One piece carries the bow and stern level thrusters on one side of an underwater ROV. From the vehicle's middle and the ground, their axes cross x = ±230, y = 150, z = 109, square to outriggers at 43 degrees to x; peak thrust is 50 N. Each thruster stands at z = 62 on three M3 screws: two 8.5 mm either way along the outrigger and 2 mm across it toward the vehicle's end, one 6.5 mm across it toward amidships. Saddles above meet it at z = 64, with M4 threads at x = ±70.5, y = 69. The 8 mm side plate, inner face y = 75, has a window to x = ±141 (z 20 to 64.2) and slots at x = ±160 to 210 (z 52.9 to 64.1, but up to 71 from x = ±160 to 186, where a thruster's cable passes over the arm). Each tip, 18 mm beyond the axis, takes an end cover's two M3 screws, 13 mm either side, z = 57.5. A cable clip's 2.9 mm screw sits 79 mm inboard, 10.5 mm toward amidships. Sea water; 400 a year.

Two outriggers and their saddle fixings have to share one level, so a single flat piece joined by a rail does the job. HDPE sheet neither corrodes nor weighs anything in water, and it can be milled without tooling.

The sheet is 12 mm thick and milled to 10 mm under the thrusters. That leaves 2.5 mm or more round the 4 mm insert holes in the tips. Thrust hardly loads it: 50 N at 50 mm is a twist of 2.5 N·m, about 2 MPa in the two bars beside the window.

Inboard, each arm forks round the side plate's post. The inner prong and rail pass through the window. The outer prong is a tenon, faced to 11 mm for the 11.2 mm slot so that variation in the sheet doesn't matter. The arm widens from 52 mm at its tip toward the root. A window lightens its middle, and a 20 mm bridge across it takes the clip's screw. All screw heads sink into the underside.

The model, in build123d:

```python
"""Lower arms. Bow and stern arm of one side, on their rail. X and Y run from the vehicle's middle; Z is 0 on the underside, 52 mm above the ground."""

from math import acos, cos, radians, sin, tan
from build123d import *

SIDES = (1, -1)
DOWN = (Align.CENTER, Align.CENTER, Align.MAX)
CLEAR = {2: 2.4, 2.5: 2.9, 3: 3.4, 4: 4.5, 8: 8.5}
SINK = {3: 6.2, 4: 8}  # counterbores for ISO 4762 heads
PLATE_T = 8
SIDE_Y = 75  # inner face of the side plates
FLANK_Y = SIDE_Y + PLATE_T
SADDLE_X = 70.5
INSERT = {3: (4, 6), 4: (5, 8)}  # every screw of the frame goes into a heat-set insert in a plate's edge: diameter and length, by thread
INSERT_ROOM = 2  # under an insert, for the melt and the screw's tip
FRAME_SINK = (10, 2.5)  # counterbore for a flanged M4 head
ARM_AT = (230, 150)  # under the axis of a horizontal thruster
ARM_ANGLE = 43
ARM_Z = 52
ARM_T = 12
ARM_TIP = 18  # along the arm, from the thruster's axis
ARM_HALF = 26
ARM_TAPER = 3.3
ARM_CHAMFER = 3
ARM_WINDOW = (-33, 9.5, 3)  # where it ends, half its width there, and its taper
ARM_BRIDGE = (-68, -88)  # across a lower arm's window
ARM_STEP = -16
ARM_RAIL_Y = (48, 79)
ARM_RAIL_SCREW_Y = 69
ARM_PAD_SINK = 3.2
ARM_PRONG_X = (135, 175, 206)  # inner prong's edge, and the outer prong's tenon
TENON_FACING = 1  # tenons are milled so much thinner than their sheet, which varies by up to 0.7
ARM_TENON = (165, 215, SIDE_Y - 5, FLANK_Y + 1)  # the faced patch under the outer prong: x and y, from and to
TIP_SCREW_T = 13
TIP_SCREW_H = 51.5
CLIP_AT = (-79, 10.5)  # screw of its clip, along and across the arm
PAD_R = 47
PAD_HOLES = [(8.5, 23), (-8.5, 23), (0, 14.5)]
OUTLET_T = 21  # from the middle of an arm
THRUST_Z = 109


def corners_rounded(points, closed=True):
    """For each corner (x, y[, z], radius): where its rounding begins, its middle, and where it ends."""
    spots = [Vector(*p[:-1]) for p in points]
    out = []
    for k, p in enumerate(spots):
        radius = points[k][-1]
        if not radius or not closed and k in (0, len(spots) - 1):
            out.append((p, None, p))
            continue
        a, b = (spots[k - 1] - p).normalized(), (spots[(k + 1) % len(spots)] - p).normalized()
        half = acos(max(-1, min(1, a.dot(b)))) / 2
        out.append((p + a * (radius / tan(half)), p + (a + b).normalized() * (radius / sin(half) - radius), p + b * (radius / tan(half))))
    return out


def winding(points):
    """1 if the corners run anticlockwise, else -1."""
    return 1 if sum(a[0] * b[1] - b[0] * a[1] for a, b in zip(points, points[1:] + points[:1])) > 0 else -1


def outline(points):
    """A sketch from corners (x, y) or (x, y, radius)."""
    parts = corners_rounded([(*p, 0)[:3] for p in points[::winding(points)]])
    edges = []
    for (start, middle, end), following in zip(parts, parts[1:] + parts[:1]):
        if middle is not None:
            edges.append(Edge.make_three_point_arc(start, middle, end))
        if (following[0] - end).length > 1e-6:
            edges.append(Edge.make_line(end, following[0]))
    return Face(Wire(edges))


def both_x(half):
    return half + [(-p[0], *p[1:]) for p in reversed(half)]


def facing(at, outward):
    """The place of a screw or hole whose head looks along outward."""
    return Plane(origin=at, z_dir=outward).location


def bore(d, depth):
    Cylinder(d / 2, depth, align=DOWN, mode=Mode.SUBTRACT)


def insert_hole(d):
    """Diameter and depth of the hole for a frame insert of thread d."""
    return INSERT[d][0], INSERT[d][1] + INSERT_ROOM


def block(x0, x1, y0, y1, z0, z1, mode=Mode.ADD):
    with Locations(((x0 + x1) / 2, (y0 + y1) / 2, (z0 + z1) / 2)):
        Box(abs(x1 - x0), abs(y1 - y0), abs(z1 - z0), mode=mode)


def polar(r, angle):
    return (r * cos(radians(angle)), r * sin(radians(angle)))


def on_arm(s, t):
    """A point of the port bow arm: s along it from the thruster's axis, t across it toward the outlet."""
    c, n = polar(1, ARM_ANGLE)
    return (ARM_AT[0] + s * c - t * n, ARM_AT[1] + s * n + t * c)


def arm_edge(side, s):
    return on_arm(s, side * (ARM_HALF + (ARM_TIP - s) * tan(radians(ARM_TAPER))))


def window_edge(side, s):
    end, half, taper = ARM_WINDOW
    return on_arm(s, side * (half + (end - s) * tan(radians(taper))))


def reaching(edge, side, axis, value):
    """Where an edge of the arm reaches a given x (axis 0) or y (axis 1)."""
    a, b = edge(side, 0), edge(side, -100)
    return edge(side, -100 * (value - a[axis]) / (b[axis] - a[axis]))


ARM_PAD_HOLES = [(sx * x, y) for sx in SIDES for x, y in (on_arm(s, OUTLET_T - z) for s, z in PAD_HOLES)]
ARM_CLIP_HOLES = [(sx * on_arm(*CLIP_AT)[0], on_arm(*CLIP_AT)[1]) for sx in SIDES]
ARM_RAIL_HOLES = [(sx * SADDLE_X, ARM_RAIL_SCREW_Y) for sx in SIDES]


def lower_arm_plan():
    inner, near, far = ARM_PRONG_X
    return both_x([(112, ARM_RAIL_Y[0], 12), (inner, 68, 12), (*reaching(window_edge, 1, 0, inner), 6),
                   (*window_edge(1, ARM_BRIDGE[1]), 5), (near, window_edge(-1, ARM_BRIDGE[1])[1], 4), (near, SIDE_Y, 0), (far, SIDE_Y, 0), (*reaching(arm_edge, -1, 0, far), 6),
                   (*arm_edge(-1, ARM_TIP), 0), (*arm_edge(1, ARM_TIP), 0), (*reaching(arm_edge, 1, 1, ARM_RAIL_Y[1]), 20)])


def lower_arm_windows():
    corners = [window_edge(side, s) for side, s in ((1, ARM_WINDOW[0]), (-1, ARM_WINDOW[0]), (-1, ARM_BRIDGE[0]), (1, ARM_BRIDGE[0]))]
    return [outline([(sx * x, y, 5) for x, y in corners]) for sx in SIDES]


def lower_arm_chamfered(edge):
    """The long outside edges of the lower arms and of their rail."""
    x, y = abs(edge.center().X), edge.center().Y
    c, n = polar(1, ARM_ANGLE)
    s, t = (x - ARM_AT[0]) * c + (y - ARM_AT[1]) * n, (y - ARM_AT[1]) * c - (x - ARM_AT[0]) * n
    return abs(t) > ARM_HALF and y > SIDE_Y + 1 and s < ARM_TIP - 1


def lower_tip_holes():
    return [hole for sx in SIDES for hole in tip_holes(sx, THRUST_Z - TIP_SCREW_H - ARM_Z)]


def tip_holes(sx, z):
    c, n = polar(1, ARM_ANGLE)
    return [((sx * x, y, z), (sx * c, n, 0)) for x, y in (on_arm(ARM_TIP, t * TIP_SCREW_T) for t in SIDES)]


with BuildPart() as arms:
    extrude(outline(lower_arm_plan()), amount=ARM_T)
    chamfer([e for e in arms.faces().sort_by(Axis.Z)[0].edges() if lower_arm_chamfered(e)], ARM_CHAMFER)
    extrude(lower_arm_windows(), amount=ARM_T, mode=Mode.SUBTRACT)
    pad_z = THRUST_Z - PAD_R - ARM_Z
    for sx in SIDES:
        step = [(sx * x, y) for x, y in (on_arm(s, t) for s, t in ((ARM_STEP, -40), (30, -40), (30, 40), (ARM_STEP, 40)))]
        extrude(Plane.XY.offset(pad_z) * outline(step), amount=ARM_T, mode=Mode.SUBTRACT)
        block(sx * ARM_TENON[0], sx * ARM_TENON[1], *ARM_TENON[2:], 0, TENON_FACING, Mode.SUBTRACT)
    with Locations(*[facing((x, y, 0), (0, 0, -1)) for x, y in ARM_PAD_HOLES + ARM_CLIP_HOLES]):
        CounterBoreHole(CLEAR[3] / 2, SINK[3] / 2, ARM_PAD_SINK)
    with Locations(*[facing((x, y, 0), (0, 0, -1)) for x, y in ARM_RAIL_HOLES]):
        CounterBoreHole(CLEAR[4] / 2, FRAME_SINK[0] / 2, FRAME_SINK[1])
    with Locations(*[facing(*hole) for hole in lower_tip_holes()]):
        bore(*insert_hole(3))

result = arms.part
```
